In a mobile robot's base, a battery slides in from the rear and must be guided, held down and stopped. Two electronic boxes need a shelf above it. Datum: the battery's centre, on the floor plate; front −y.
- Battery: 170 wide, 190 long, 82 high, 5.6 kg. It runs between glide strips 3 mm thick, below and above, at x = ±52.
- Foam pads and a knock push it forward with up to about 150 N.
- Floor threads: M4 at (±101, ±68).
- Motor driver, 0.43 kg: M4 on 140 × 60, centred at y = −46.
- Computer, 0.52 kg: M4 on 144 × 76, centred at y = 45.
- The boxes are screwed on from above, with the underside out of reach.
- Suspension parts begin at x = ±111.
- Dry, indoors. 500 a year.

One folded sheet can be tunnel, stop and shelf at once. I use 2 mm mild steel, cut by laser and bent to a hat 180 mm long with a lip at the front.

The legs stand 171 mm apart, so the battery has 0.5 mm at each side. The top's underside is 88.5 mm above the floor: 82 for the battery, 6 for the glides and 0.5 of play. The feet end at x = ±110, short of the suspension.

The lip is 100 mm wide and hangs 24 mm from the top, in front of the battery's upper edge. If 150 N pushes near its tip, the bend sees 150 × 0.022 = 3.3 N m, or about 50 MPa.

Eight holes in the top take M4 clinch nuts, since nobody can hold a nut under there. The nuts stand 2 mm down into a 3.5 mm gap, so the battery passes them. Zinc plating follows bending, before the nuts go in.

The part in CadQuery (millimetres):

```python
"""Battery strap. The tunnel that the battery slides into. It stops the battery in front, and is the tray of motor driver and computer."""

import cadquery as cq

SIDES = (-1, 1)
CLEAR = {3: 3.4, 4: 4.5, 5: 5.5, 6: 6.6}  # clearance holes
CLINCH = {3: (4.2, 6.3, 1.5), 4: (5.4, 7.9, 2)}  # self-clinching nuts: hole, diameter and height
HEAVY = 8
SHEET = 2
CASTOR_H = 100
FLOOR_Z = CASTOR_H + HEAVY
BATTERY = (170, 190, 82)
GLIDE = (20, 170, 3)
BATTERY_PLAY = 0.5
STRAP_W, STRAP_FOOT, STRAP_LIP, STRAP_SCREW = 180, 110, (100, 24), (101, 68)
TRAY_Z = FLOOR_Z + 2 * GLIDE[2] + BATTERY[2] + BATTERY_PLAY + SHEET
DRIVER_Y = -46
DRIVER_SCREWS = (140, 60)
COMPUTER_Y = 45
COMPUTER_SCREWS = (144, 76)


def grid(pitch, x=0, y=0):
    return [(x + i * pitch[0] / 2, y + k * pitch[1] / 2) for i in SIDES for k in SIDES]


STRAP_BOLTS = grid((2 * STRAP_SCREW[0], 2 * STRAP_SCREW[1]))
DRIVER_BOLTS = grid(DRIVER_SCREWS, 0, DRIVER_Y)
COMPUTER_BOLTS = grid(COMPUTER_SCREWS, 0, COMPUTER_Y)


def hat(gap, height, foot, t, width):
    """A strap with two feet: the width between its legs, the height under its top, and how far the feet reach from the middle."""
    x, top = gap / 2, height + t
    right = [(x, height), (x, 0), (foot, 0), (foot, t), (x + t, t), (x + t, top)]
    left = [(-px, pz) for px, pz in reversed(right)]

    def is_bend(e):
        return abs(e.Center().x) < foot - t / 2

    def is_inside(e):
        return t / 2 < e.Center().z < top - t / 2

    return (
        cq.Workplane("XZ")
        .polyline(right + left)
        .close()
        .extrude(width / 2, both=True)
        .edges("|Y")
        .filter(lambda e: is_bend(e) and is_inside(e))
        .fillet(t)
        .edges("|Y")
        .filter(lambda e: is_bend(e) and not is_inside(e))
        .fillet(2 * t)
    )


t, top, lip = SHEET, TRAY_Z - FLOOR_Z, BATTERY[1] / 2
strap = hat(BATTERY[0] + 1, top - t, STRAP_FOOT, t, STRAP_W)

stop = (
    cq.Workplane("YZ")
    .polyline(
        [
            (-lip - t, top - STRAP_LIP[1]),
            (-lip - t, top),
            (0, top),
            (0, top - t),
            (-lip, top - t),
            (-lip, top - STRAP_LIP[1]),
        ]
    )
    .close()
    .extrude(STRAP_LIP[0] / 2, both=True)
    .edges(cq.selectors.NearestToPointSelector((0, -lip, top - t)))
    .fillet(t)
    .edges(cq.selectors.NearestToPointSelector((0, -lip - t, top)))
    .fillet(2 * t)
)
strap = strap.union(stop)

for d, places in ((CLEAR[4], STRAP_BOLTS), (CLINCH[4][0], DRIVER_BOLTS + COMPUTER_BOLTS)):
    strap = strap.cut(cq.Workplane("XY").pushPoints(places).circle(d / 2).extrude(top))

result = strap
```
